At the right end of a robot vacuum's brush roller, this case holds the motor and the gears that drive it. Places are (rearward, up) from the roller's axis; depths run outward from the face that meets the roller housing. The 24.4 mm can motor stands on the inner side at (−8, 34.3), with a 6.4 mm boss and two M2 screws at 8.5 mm radius. A compound gear at (4.3, 25.7) and an idler at (−8.4, 16.9) run on pressed 2 mm pins, with their undersides at 1.9 and 4.7 mm. A recess in the compound gear's underside, 4.6 mm wide and 1.2 mm deep, leaves room for a boss round its pin. The output gear lies on the roller's axis, also at 4.7 mm; its 9 mm nylon journal passes inward through the case. A cover closes the case at 10 mm, and holds the outer ends of both pins and a 4 mm pivot on the output gear. Two 2.2 mm screws at (−16.2, 2) and (14.8, 5) pass through to the housing. The output turns at 1,250 rpm with 0.043 N m, and 0.15 N m in a jam. Plan for 100,000 a year.

The journal decides the material. Nylon on acetal is a good greased pair, so the case itself can be the bearing and no bush is bought. A 12.2 mm boss gives it 4.5 mm of length, with a bore near 9.2 mm. The steady gear force is 0.043/0.0077 = 5.6 N. Over 9 × 4.5 mm that is 0.14 MPa at 0.59 m/s, a light duty.

The wall is a band wrapped round the four axes, tapering from 1.67 mm thick at the floor to 1.44 mm at the rim, on a 1.5 mm floor, so the case stays as small as its gears. It is injection moulded, with everything formed along one direction.

Each pin is pressed against a shoulder 0.5 mm above the outer face of the floor, with a 1.2 mm vent behind it. Bosses lengthen the grip to about 2.1 and 3.7 mm, lead-ins not counted. The two long screws find clear holes in bosses at the wall; a third boss takes a short screw for the cover alone, so the drive can be closed and run before it is fitted.

The model, in OpenSCAD:

```openscad
// Roller gear case. x runs forward, y up from the floor and z outward from the
// face that meets the housing; the roller's axis is at (-28, 19).

$fn = 96;
EPS = 0.01;

THIN = 1.5;
DRAFT = 0.6;
SMALL_PILOT = 1.75;
SMALL_CLEAR = 2.4;

function step(at, length, angle) = at + length * [cos(angle), sin(angle)];

function bearing(a, b) = atan2(b.y - a.y, b.x - a.x);

// The place at these distances from a and b, left of the line from a to b.
function meet(a, reach_a, b, reach_b) =
    let (d = norm(b - a))
    step(a, reach_a, bearing(a, b) + acos((reach_a^2 + d^2 - reach_b^2) / (2 * reach_a * d)));

FINE = 0.5;
COARSE = 0.7;
PINION_T = 12;
GEAR_T = 48;
IDLER_T = 32;
ROLLER_T = 22;
FINE_CENTRES = FINE * (PINION_T + GEAR_T) / 2;
LAYER_1 = 1.9;
LAYER_2 = 4.7;
CASE_H = 13;
PIN_D = 2;
PIN_Z = 0.5;
PIN_BOSS = 4;
RECESS = 1.2;
END_PLAY = 0.15;
REACH = RECESS - END_PLAY;
CAN_BOSS = 6.4;
CAN_SCREWS = 8.5;
EAR_D = 5.6;

// Places given as (rearward, up)
ROLLER = [28, 19];
ROLLER_MOTOR = [20, 53.3];
ROLLER_GEAR = step(ROLLER_MOTOR, FINE_CENTRES, -35);
ROLLER_IDLER = meet(ROLLER, COARSE * (IDLER_T + ROLLER_T) / 2,
                    ROLLER_GEAR, COARSE * (IDLER_T + PINION_T) / 2);
ROLLER_SHAPE = [  // x, y, radius
    concat(ROLLER_MOTOR, 13.6),
    concat(ROLLER_GEAR, 14.6),
    concat(ROLLER_IDLER, 13.9),
    concat(ROLLER, 10.8)
];
ROLLER_CASE_SCREWS = [[11.8, 21], [42.8, 24]];
ROLLER_LID_SCREW = [34.8, 61.5];
ROLLER_RIM = 10;

// A round drawn from start to end, its side leaning in by the draft.
module tapered(r, start, end, draft) {
    h = abs(end - start);
    tip = r - h * tan(draft);
    translate([0, 0, min(start, end)])
        cylinder(h = h, r1 = end > start ? r : tip, r2 = end > start ? tip : r);
}

module discs(d, places, start, end, draft = 0) {
    for (p = places)
        translate([p.x, p.y, 0])
            tapered(d / 2, start, end, draft);
}

// A band laid round circles (x, y, radius).
module band(circles, start, end, draft = DRAFT, inset = 0) {
    hull()
        for (c = circles)
            translate([c.x, c.y, 0])
                tapered(c[2] - inset, start, end, draft);
}

// Holes that taper from their mouths, as the mould's pins do.
module cored(d, places, mouth, floor_z) {
    discs(d + 0.05, places, mouth + EPS, floor_z, 0.55);
}

// A chamfer at the mouth of a hole that runs down.
module lead_in(d, place, mouth, size = 0.4) {
    discs(d + 2 * (size + EPS), [place], mouth + EPS, mouth - size - 0.15, 45);
}

// The wall of a gear case, with a boss at each screw.
module gear_case_walls(shape, start, end, ears) {
    band(shape, start, end, 0.9);
    discs(EAR_D, ears, start, end, DRAFT);
}

// The gears' pins are pressed against a shoulder in the case's floor, with a vent behind it.
module pin_seat(place, mouth) {
    discs(PIN_D - 0.03, [place], PIN_Z, CASE_H);
    discs(1.2, [place], -EPS, CASE_H);
    lead_in(PIN_D, place, mouth, 0.3);
}

module motor_seat(motor, gear) {
    screws = [for (a = [90, -90]) step(motor, CAN_SCREWS, bearing(motor, gear) + a)];
    discs(CAN_BOSS + 0.1, [motor], -1, THIN + 1);
    discs(2.2, screws, -1, THIN + 1);
}

module case() {
    difference() {
        union() {
            difference() {
                gear_case_walls(ROLLER_SHAPE, 0, ROLLER_RIM, concat(ROLLER_CASE_SCREWS, [ROLLER_LID_SCREW]));
                band(ROLLER_SHAPE, ROLLER_RIM + EPS, THIN, inset = 1.6);
            }
            discs(PIN_BOSS, [ROLLER_GEAR], THIN - EPS, LAYER_1 + REACH);
            discs(4.6, [ROLLER_IDLER], THIN - EPS, LAYER_2 - 0.15);
            discs(12.2, [ROLLER], THIN - EPS, LAYER_2 - 0.15);
        }
        pin_seat(ROLLER_GEAR, LAYER_1 + REACH);
        pin_seat(ROLLER_IDLER, LAYER_2 - 0.15);
        cored(9.22, [ROLLER], LAYER_2, -EPS);
        cored(SMALL_CLEAR + 0.1, ROLLER_CASE_SCREWS, ROLLER_RIM, -EPS);
        cored(SMALL_PILOT, [ROLLER_LID_SCREW], ROLLER_RIM, THIN);
        motor_seat(ROLLER_MOTOR, ROLLER_GEAR);
    }
}

// Turned from (rearward, up) into (forward, up)
mirror([1, 0, 0])
    case();
```
